Two polypropylene halves, pressed together on a filter membrane, need a ring round their edge that holds them shut for good and serves as the grip. Heights are measured from the inlet half's flat outer face, positive toward the syringe.

- Inlet half: 14.6 mm across at its face, 14.4 mm at its lower end at −2.6 mm. A 6.4 mm hub with a 0.4 mm root blend rises from the face.
- Outlet half: 13.3 mm across below that, with its outer face at −3.3 mm, flat outside 9.6 mm diameter.
- The syringe's collar needs the room above 0.85 mm.
- Outside diameter: 19 mm at most.
- Pressure drives the halves apart with 61 N at 50 °C. They must also stay pressed together while the ring is fitted.
- Gloved fingers apply 120 N mm.
- One autoclaving at 121 °C, unloaded.
- Colour: yellow. The sample does not reach it.
- 5 million a year.

A ring that is moulded in place needs no fastening and fits every pair of halves. I use the halves' own polypropylene, with yellow pigment, so that it fuses with both.

The section is a C. Its lips are 0.8 mm thick over the inlet face, just under the collar's limit, and 0.6 mm over the outlet face. Both openings are 11 mm, which leaves the mould's steel a flat ring 0.7 mm wide to shut on at the outlet side.

While it sets, melt packed at 10 MPa presses on the outlet half between 11 and 13.3 mm. That is 44 mm², so 440 N keeps the halves closed.

The outlet lip is weakest: 61 N over 25 mm² in shear is 2.4 MPa. At 17.2 mm across, the torque takes 7 N at each of two fingertips.

The mould parts at mid-height. From there the wall falls 0.2 mm to each face, and the openings are bevelled, so both sides draw freely. Outer edges are rounded at 0.6 mm for the fingers.

The model, in build123d:

```python
"""Rim. Moulded round the closed halves: it fuses with both, and sets while its melt presses the bead on the membrane.

Built about the filter's axis Z, inlet up. z = 0 is the ring's mid-height, 1.55 below the inlet half's outer face,
from which the brief measures.
"""

from math import radians, tan
from build123d import *

RIM_D, RIM_H, RIM_R = 17.2, 4.7, 0.6
CROWN = 0.2  # the outer wall falls by this from its middle to each face
OPENING_D, BEVEL_D, BEVEL_H, BEVEL_R = 11, 11.9, 0.6, 0.3  # the same on the outlet side
MEMBRANE_D = 13
MEMBRANE_T = 0.12
PREFILTER_T = 0.3
OPEN_D = 11
BEAD_D, BEAD_W, BEAD_R = 12.2, 0.4, 0.1
TRACK_T, SQUEEZE = 0.04, 0.03
PINCH = 0.1  # the inlet's land stands this far into the prefilter's edge
INLET_FACE_Z = 1.55
OUTLET_FACE_Z, OUTLET_LAND_Z = BEVEL_H - RIM_H / 2, -0.25
SKIRT_D, SKIRT_LAP, HALF_R = 14.6, 0.8, 0.3
SEAT_D = MEMBRANE_D + 0.2  # the skirt's bore centres the membrane and grips the plug, so it has no draft
PRESS, PLUG_H, PLUG_LEAD, LEAD_ANGLE = 0.1, 1, 0.3, 30  # the plug's foot, with parting line and gate, stays outside the skirt
PLUG_D = SEAT_D + PRESS
PLUG_Z, SKIRT_Z = OUTLET_LAND_Z - PLUG_H, OUTLET_LAND_Z - SKIRT_LAP
BEAD_Z, INLET_LAND_Z = OUTLET_LAND_Z + TRACK_T - SQUEEZE, OUTLET_LAND_Z + MEMBRANE_T + PREFILTER_T - PINCH
DRAFT, RIB_DRAFT, CORNER_R = 2, 10, 0.15
LUER_TAPER = 0.06  # ISO 80369-7, on the diameter
MOUTH_Z, MOUTH_D, HUB_D, HUB_BLEND, EDGE_R = 7.9, 4.29, 6.4, 0.4, 0.15
LUG_D, LUG_W, LUG_T, LUG_DEPTH = 7.78, 3.1, 0.5, 0.9  # span, width, crest, its middle below the mouth
LUG_LEAD, LUG_FLANK, LUG_RAMP = 5, 25, 20
RECESS, SPOKES, SPOKE_W, SPOKE_L = 0.25, 8, 0.5, 2.8
ROOF_Z = INLET_LAND_Z + RECESS
TIP_Z, TIP_D, TIP_R = -10.8, 3.96, 0.25
CONE_D, CONE_H, SPIGOT_BLEND = 9.6, 0.45, 0.8  # the disc thickens toward the spigot, against the pressure
BORE_D, BORE_ROOT_D, HOLE_D, BRIDGE_W, BRIDGE_H = 2.1, 1.9, 1.5, 0.4, 0.6
GROOVES, GROOVE_PITCH, GROOVE_W, GROOVE_H, DRAINS = 5, 0.9, 0.6, 0.2, 4
FLOOR_Z, BRIDGE_Z, ROOT_Z = OUTLET_LAND_Z - GROOVE_H, OUTLET_LAND_Z - BRIDGE_H, OUTLET_FACE_Z - CONE_H


def slope(height, angle=DRAFT):
    return height * tan(radians(angle))


def corners(sketch, *points):
    return [sketch.vertices().sort_by_distance(point)[0] for point in points]


def luer_lug():
    """A short piece of a right-hand, two-start thread, with ramped ends."""
    root, crest, span = HUB_D / 2 - 0.2, LUG_D / 2, 90
    rise, base = LUG_LEAD * span / 360, LUG_T + 2 * slope(crest - root, LUG_FLANK)
    z = MOUTH_Z - LUG_DEPTH - rise / 2
    with BuildPart() as lug:
        with BuildSketch(Plane.XZ.rotated((0, 0, -span / 2))) as section:
            Polygon((root, z - base / 2), (crest, z - LUG_T / 2), (crest, z + LUG_T / 2), (root, z + base / 2), align=None)
            fillet(section.vertices().group_by(Axis.X)[-1], EDGE_R)
        sweep(path=Helix(LUG_LEAD, rise, crest, (0, 0, z)).rotate(Axis.Z, -span / 2), is_frenet=True)
        with BuildSketch(Plane.XY.offset(MOUTH_Z)):
            with Locations((HUB_D / 2, 0)):
                Trapezoid(LUG_W + 2 * slope(1, LUG_RAMP), 2, 90 - LUG_RAMP, rotation=-90)
        extrude(amount=-2, mode=Mode.INTERSECT)
    return lug.part


def bead():
    # It seals on the membrane, and its inner flank centres the prefilter
    with BuildPart() as ring:
        with BuildSketch(Plane.XZ) as section:
            with Locations((BEAD_D / 2, (INLET_LAND_Z + BEAD_Z) / 2)):
                Trapezoid(BEAD_W, INLET_LAND_Z - BEAD_Z, 90 - RIB_DRAFT, rotation=180)
            fillet(section.vertices().group_by(Axis.Y)[0], BEAD_R)
        revolve(axis=Axis.Z)
    return ring.part


def make_inlet_half():
    throat = (MOUTH_D - LUER_TAPER * (MOUTH_Z - ROOF_Z)) / 2
    recess = (OPEN_D / 2 - slope(RECESS, RIB_DRAFT), ROOF_Z)
    seat = [(SEAT_D / 2, INLET_LAND_Z), (SEAT_D / 2, SKIRT_Z)]
    end = (SKIRT_D / 2 - slope(INLET_FACE_Z - SKIRT_Z), SKIRT_Z)
    edge, root, mouth = (SKIRT_D / 2, INLET_FACE_Z), (HUB_D / 2, INLET_FACE_Z), (MOUTH_D / 2, MOUTH_Z)
    with BuildPart() as half:
        # Recess, land, skirt, disc, hub and socket
        with BuildSketch(Plane.XZ) as section:
            Polygon((throat, ROOF_Z), recess, (OPEN_D / 2, INLET_LAND_Z), *seat, end, edge, root, (HUB_D / 2, MOUTH_Z), mouth, align=None)
            fillet(corners(section, recess), CORNER_R)
            fillet(corners(section, *seat), BEAD_R)
            fillet(corners(section, edge), HALF_R)
            fillet(corners(section, root), HUB_BLEND)
            fillet(corners(section, mouth), EDGE_R)
        revolve(axis=Axis.Z)
        add(bead())
        # Spokes keep the prefilter off the roof
        with BuildSketch(Plane.XY.offset(ROOF_Z)):
            with PolarLocations((throat + OPEN_D / 2) / 2, SPOKES):
                SlotOverall(SPOKE_L, SPOKE_W)
        extrude(amount=PINCH - RECESS, taper=RIB_DRAFT)
        with PolarLocations(0, 2):
            add(luer_lug())
    return half.part


def groove():
    # Section of the channels under the membrane
    with BuildSketch() as section:
        with Locations((0, FLOOR_Z + GROOVE_H / 2)):
            Trapezoid(GROOVE_W, GROOVE_H, 90 - RIB_DRAFT, rotation=180)
        fillet(section.vertices().group_by(Axis.Y)[0], CORNER_R)
    return section.sketch


def make_outlet_half():
    root = ((TIP_D + LUER_TAPER * (ROOT_Z - TIP_Z)) / 2, ROOT_Z)
    edge = (PLUG_D / 2 - slope(PLUG_Z - OUTLET_FACE_Z), OUTLET_FACE_Z)
    plug = [(PLUG_D / 2, PLUG_Z), (PLUG_D / 2, OUTLET_LAND_Z - PLUG_LEAD), (PLUG_D / 2 - slope(PLUG_LEAD, LEAD_ANGLE), OUTLET_LAND_Z)]
    bore = [(HOLE_D / 2 + slope(BRIDGE_H), OUTLET_LAND_Z), (HOLE_D / 2, BRIDGE_Z), (BORE_ROOT_D / 2, ROOT_Z), (BORE_D / 2, TIP_Z)]
    outermost = (OPEN_D - GROOVE_W) / 2
    with BuildPart() as half:
        # Spigot, disc, plug, land and bore
        with BuildSketch(Plane.XZ) as section:
            Polygon((TIP_D / 2, TIP_Z), root, (CONE_D / 2, OUTLET_FACE_Z), edge, *plug, *bore, align=None)
            fillet(corners(section, (TIP_D / 2, TIP_Z)), TIP_R)
            fillet(corners(section, root), SPIGOT_BLEND)
            fillet(corners(section, edge), HALF_R)
        revolve(axis=Axis.Z)
        # Ring grooves and radial drains; the ribs between them carry the membrane
        with BuildSketch(Plane.XZ):
            with Locations([(outermost - k * GROOVE_PITCH, 0) for k in range(GROOVES)]):
                add(groove())
        revolve(axis=Axis.Z, mode=Mode.SUBTRACT)
        for k in range(DRAINS):
            with BuildSketch(Plane.XZ.rotated((0, 0, k * 360 / DRAINS))):
                add(groove())
            extrude(amount=outermost, mode=Mode.SUBTRACT)
        # A bridge between the drains carries the membrane across the hole
        with BuildSketch(Plane.XZ.rotated((0, 0, 180 / DRAINS))):
            with Locations((0, BRIDGE_Z + BRIDGE_H / 2)):
                Trapezoid(BRIDGE_W + 2 * slope(BRIDGE_H), BRIDGE_H, 90 - DRAFT)
        extrude(amount=BORE_D / 2, both=True)
    return half.part


def rim_section():
    edge, top = RIM_D / 2 - CROWN, RIM_H / 2
    lip = [(edge, top), (BEVEL_D / 2, top), (OPENING_D / 2, top - BEVEL_H)]
    inside = [(OPENING_D / 2, INLET_FACE_Z), (PLUG_D / 2, INLET_FACE_Z), (PLUG_D / 2, PLUG_Z)]
    with BuildSketch() as section:
        with BuildLine():
            ThreePointArc((edge, -top), (RIM_D / 2, 0), (edge, top))
            Polyline(*lip, *inside, *[(r, -z) for r, z in reversed(lip)])
        make_face()
        fillet(corners(section, (edge, top), (edge, -top)), RIM_R)
        fillet(corners(section, (BEVEL_D / 2, top), (BEVEL_D / 2, -top)), BEVEL_R)
    return section.sketch


halves = [make_outlet_half(), make_inlet_half()]
with BuildPart() as rim:
    with BuildSketch(Plane.XZ):
        add(rim_section())
    revolve(axis=Axis.Z)
    add(halves, mode=Mode.SUBTRACT)

result = rim.part
```
